A small motor spins the roller that holds the ball in our soccer robot. This is the pulley on the motor's shaft.

The motor is screwed behind a plate; measure from the plate's outer face. The shaft is 2 mm across and ends at 8.5 mm. A flat, 0.5 mm from its axis, covers the last 7 mm. Two screw heads, 5.7 mm across and 1.65 mm high, sit on the plate 8.5 mm either side of the shaft.

A round 2 mm belt runs 4 mm from the plate to a pulley of 15 mm pitch diameter, 25 mm away. The roller should turn at about 4,050 rpm with the motor at 7,600 rpm. The motor gives 4 mN m steadily and 9 mN m at peak, in both directions.

It has to come off with a hand tool. Two a year.

The speeds fix the pitch diameter: 15 × 4,050 / 7,600 = 8 mm. Peak torque then pulls the belt with 9 mN m / 4 mm = 2.3 N, light work for acetal. The pulley is turned from rod, with bore and groove cut in one chucking so that the belt runs true at 7,600 rpm.

The groove's floor is 6 mm across, which leaves 2 mm of wall round the bore and no room for a set screw under the belt. The screw therefore sits in a cap outboard of the groove, 14 mm across and 3.9 mm thick. The cap is also the belt's outer flange. Its M2 set screw lies 7 mm from the plate and bears on the shaft's flat, where a key reaches it from the side.

The inner flange is only 10.5 mm across. It begins 1.5 mm from the plate, just within the height of the motor's screw heads, and passes between them with 0.4 mm on each side.

CAD program (CadQuery, mm):

```python
"""Motor pulley. z = 0 is the middle of the belt, 4 mm out from the plate's outer face; +z points away from the plate."""

import cadquery as cq

MOTOR_SHAFT_D = 2
BELT_D = 2
PULLEY_W, PULLEY_GROOVE_R = 5, 1.1
MOTOR_PITCH_D, MOTOR_RIM_D = 8, 10.5  # behind the cap
MOTOR_CAP_D, MOTOR_CAP_TOP, MOTOR_CAP_SCREW_Z = 14, 5, 3


def pulley_rim(pitch_d, rim_d):
    """A wheel with a round groove for the belt, centred on z = 0."""
    floor = (pitch_d - BELT_D) / 2
    groove = (
        cq.Workplane("XZ")
        .center(floor + PULLEY_W / 2, 0)
        .slot2D(PULLEY_W, 2 * PULLEY_GROOVE_R)
        .revolve(360, (-floor - PULLEY_W / 2, 0), (-floor - PULLEY_W / 2, 1))
    )
    return cq.Workplane("XY").cylinder(PULLEY_W, rim_d / 2).cut(groove)


cap = (
    cq.Workplane("XY", origin=(0, 0, PULLEY_GROOVE_R))
    .circle(MOTOR_CAP_D / 2)
    .extrude(MOTOR_CAP_TOP - PULLEY_GROOVE_R)
)
screw_hole = (
    cq.Workplane("YZ", origin=(-MOTOR_CAP_D / 2, 0, MOTOR_CAP_SCREW_Z))
    .circle(2 / 2)  # M2, set screw
    .extrude(MOTOR_CAP_D / 2)
)

result = (
    pulley_rim(MOTOR_PITCH_D, MOTOR_RIM_D)
    .union(cap)
    .faces(">Z")
    .workplane(origin=(0, 0, 0))
    .hole(MOTOR_SHAFT_D)
    .cut(screw_hole)
)
```
